This gear drives a robot's first joint from its servo motor. One per robot, 300 a year.

All distances run from the motor's flange face. The shaft is 24 mm in diameter, from a shoulder at 4 mm to its end at 24 mm, with a key 8 mm wide from 5 to 23 mm and an M8 thread in the end. The driven wheel has 104 teeth of module 2, lies 130 mm from the shaft's axis, and its teeth reach from 27 to 39 mm. The pocket is 64 mm wide and 53 mm deep; leave at least 11 mm of that for an end washer and its screw.

An emergency stop brings 47 Nm, normal peaks 30 Nm, at up to 4,100 rpm in grease. The joint holds weight all day, so the flanks are always loaded.

Centre distance and wheel leave 26 teeth, 56 mm over the tips. The wheel lies beyond the shaft's end, so the teeth must overhang: they run from 25 to 40 mm, 1 to 2 mm past the wheel on each side, which forgives axial error.

A 40 mm hub reaches back to the shaft's shoulder. The 24 mm bore goes right through, so one broach pass cuts the keyway, and the end washer bears on the front face. Above the keyway the hub keeps 4.7 mm of wall.

At 47 Nm the tooth force is 47 / 0.026 = 1.8 kN. Over the wheel's 12 mm that is about 220 MPa at the tooth root, and the flanks never rest. I therefore choose 16MnCr5, hobbed, case-hardened and ground. The teeth are 0.12 mm thin for backlash.

The part in build123d (millimetres):

```python
"""J1 pinion."""

from math import acos, cos, degrees, pi, radians, sin, tan
from typing import NamedTuple
from build123d import *

X = Vector(1, 0, 0)
Z = Vector(0, 0, 1)
EDGE = 0.5  # lead-in chamfer of seats and spigots
POINT = tan(radians(20)) / 2


def on_z(z, x=0, y=0):
    return Plane((x, y, z), X, Z)


def polar(r, angle):
    return r * cos(radians(angle)), r * sin(radians(angle))


class Servo(NamedTuple):
    """An AC servo: flange face on z = 0, shaft toward +z, sockets toward +x."""
    name: str
    flats: float
    flange: float
    length: float
    plate: float
    cap: float
    cap_length: float
    pilot: float
    bolt_r: float
    bolt: int
    shaft: float
    shaft_length: float
    key: float
    end_screw: int
    cord: float


LARGE = Servo("Large servo", 160, 14, 214, 12, 108, 42, 110, 90, 8, 24, 24, 8, 8, 3)
KEY_RISE = {4: 1.8, 5: 2.3, 8: 3.3, 10: 3.3}  # DIN 6885: hub keyway depth by key width
SHAFT_COLLAR = 4
J1_MODULE = 2
J1_PINION = 26
BACKLASH = 0.06  # in modules, on each spur wheel


def outline(points, r=0):
    """A face through points; corners are rounded by r, or by a point's third number."""
    ends = []
    for before, here, after in zip(points[-1:] + points[:-1], points, points[1:] + points[:1]):
        p, radius = Vector(*here[:2]), here[2] if len(here) > 2 else r
        a, b = (Vector(*before[:2]) - p).normalized(), (Vector(*after[:2]) - p).normalized()
        half = radians(a.get_angle(b)) / 2
        ends.append((p + a * (radius / tan(half)), p + (a + b).normalized() * (radius / sin(half) - radius), p + b * (radius / tan(half))) if radius else (p,))
    edges = []
    for here, after in zip(ends, ends[1:] + ends[:1]):
        if len(here) > 1:
            edges.append(Edge.make_three_point_arc(*here))
        if (after[0] - here[-1]).length > 1e-6:
            edges.append(Edge.make_line(here[-1], after[0]))
    return Face(Wire(edges))


def box_outline(u0, u1, v0, v1, r=0):
    return outline([(u0, v0), (u1, v0), (u1, v1), (u0, v1)], r)


def disc(d):
    return Face(Wire.make_circle(d / 2))


def pad(plane, face, amount, mode=Mode.ADD):
    return extrude(plane * face, amount, dir=plane.z_dir, mode=mode)


def broken(profile, size=EDGE):
    """A turned profile (r, z), anticlockwise, with its square outside corners chamfered."""
    out = []
    for before, here, after in zip(profile[-1:] + profile[:-1], profile, profile[1:] + profile[:1]):
        p = Vector(*here)
        a, b = Vector(*before) - p, Vector(*after) - p
        if here[0] and b.cross(a).Z > 0 and abs(a.dot(b)) < 1e-6 and min(a.length, b.length) > 2 * size:
            out += [tuple(p + v.normalized() * size)[:2] for v in (a, b)]
        else:
            out.append(here)
    return out


def stepped(outside, inside=()):
    """A turned profile from (diameter, from, to) steps, both lists in rising order."""
    outer = [(d / 2, z) for d, *ends in outside for z in ends]
    inner = [(d / 2, z) for d, *ends in inside for z in ends] or [(0, outer[0][1]), (0, outer[-1][1])]
    return broken(outer + inner[::-1])


def spin(profile, plane=Plane.XY, mode=Mode.ADD):
    """Revolves a profile (r, z) about the plane's normal."""
    section = Plane(plane.origin, plane.x_dir, -plane.y_dir) * outline(profile)
    return revolve(section, Axis(plane.origin, plane.z_dir), mode=mode)


def drilled_depth(h):
    """How far a hole's drill goes at full diameter."""
    return h.depth + (0.5 if h.through else 2 * h.pitch if h.kind == "tap" else 1.5 if h.kind == "ream" else 0)


def hole_shape(h):
    r, deep, above = h.d / 2, drilled_depth(h), 0.5
    if h.kind == "sink":
        wall = [(r, above), (r, 0), (0, -r)]
    elif h.kind == "bore":
        floor = deep if h.through else h.depth
        wall = [(r + EDGE, 0), (r, -EDGE), (r, -floor), (0, -floor)]
    elif h.through or h.kind == "flat":
        wall = [(r, above), (r, -deep), (0, -deep)]
    elif h.kind == "drill":
        wall = [(r, above), (r, -deep), (0, -deep - h.tip * h.d)]
    else:
        core = r - (h.pitch if h.kind == "tap" else 0.2) / 2
        wall = [(r, above), (r, -h.depth), (core, -h.depth), (core, -deep), (0, -deep - 2 * POINT * core)]
    section = Plane.XZ * outline([(0, wall[0][1])] + wall)
    return Plane(h.at, z_dir=h.way) * Solid.revolve(section, 360, Axis.Z)


def drill(holes):
    add([hole_shape(h) for h in holes], mode=Mode.SUBTRACT)


def flank(module, teeth, r, backlash):
    """Half the angle of an involute tooth at radius r, in degrees."""
    pressure, pitch = radians(20), module * teeth / 2
    roll = acos(min(1, pitch * cos(pressure) / r))
    return degrees((pi / 2 - backlash) / teeth + tan(pressure) - pressure - tan(roll) + roll)


def spur_outline(module, teeth, backlash=BACKLASH):
    """Involute teeth, the first on the x axis."""
    pitch = module * teeth / 2
    root, tip = pitch - 1.25 * module, pitch + module
    low = max(pitch * cos(radians(20)), root + 0.3 * module)
    side = [(r, flank(module, teeth, r, backlash)) for r in (low, (low + tip) / 2, tip)]
    foot, step, edges = side[0][1] + degrees(0.15 * module / root), 360 / teeth, []
    for k in range(teeth):
        up, down = ([polar(r, k * step + way * a) for r, a in side] for way in (-1, 1))
        edges += [Edge.make_line(polar(root, k * step - foot), up[0]), Edge.make_three_point_arc(*up), Edge.make_line(up[2], down[2]),
                  Edge.make_three_point_arc(*down[::-1]), Edge.make_line(down[0], polar(root, k * step + foot)),
                  Edge.make_line(polar(root, k * step + foot), polar(root, (k + 1) * step - foot))]
    return Face(Wire(edges))


def keyway(d, width, z0, z1, plane=Plane.XY):
    """A hub's keyway to DIN 6885."""
    pad(plane.offset(z0), box_outline(0, d / 2 + KEY_RISE[width], -width / 2, width / 2), z1 - z0, Mode.SUBTRACT)


class Gear(NamedTuple):
    """Teeth and hub as (from, to) along z."""
    module: float
    teeth: int
    face: tuple
    hub_d: float
    hub: tuple
    bore: float
    key: float = 0

    def blank(self, grinding=0):
        steps = sorted([(self.module * (self.teeth + 2), *self.face), (self.hub_d, *self.hub)], key=lambda step: step[1])
        return stepped(steps, [(self.bore - 2 * grinding, *self.ends)])

    @property
    def ends(self):
        return min(*self.face, *self.hub), max(*self.face, *self.hub)


J1_MOTOR_PINION = Gear(J1_MODULE, J1_PINION, (25, 40), 40, (SHAFT_COLLAR, 25), LARGE.shaft, LARGE.key)


def cut_teeth(gear):
    gaps = disc(gear.module * (gear.teeth + 4)) - spur_outline(gear.module, gear.teeth)
    pad(on_z(gear.face[0]), gaps, gear.face[1] - gear.face[0], Mode.SUBTRACT)


gear = J1_MOTOR_PINION
holes = ()

with BuildPart() as wheel:
    spin(gear.blank())
    cut_teeth(gear)
    if gear.key:
        keyway(gear.bore, gear.key, *gear.ends)
    if holes:
        drill(holes)

result = wheel.part
```
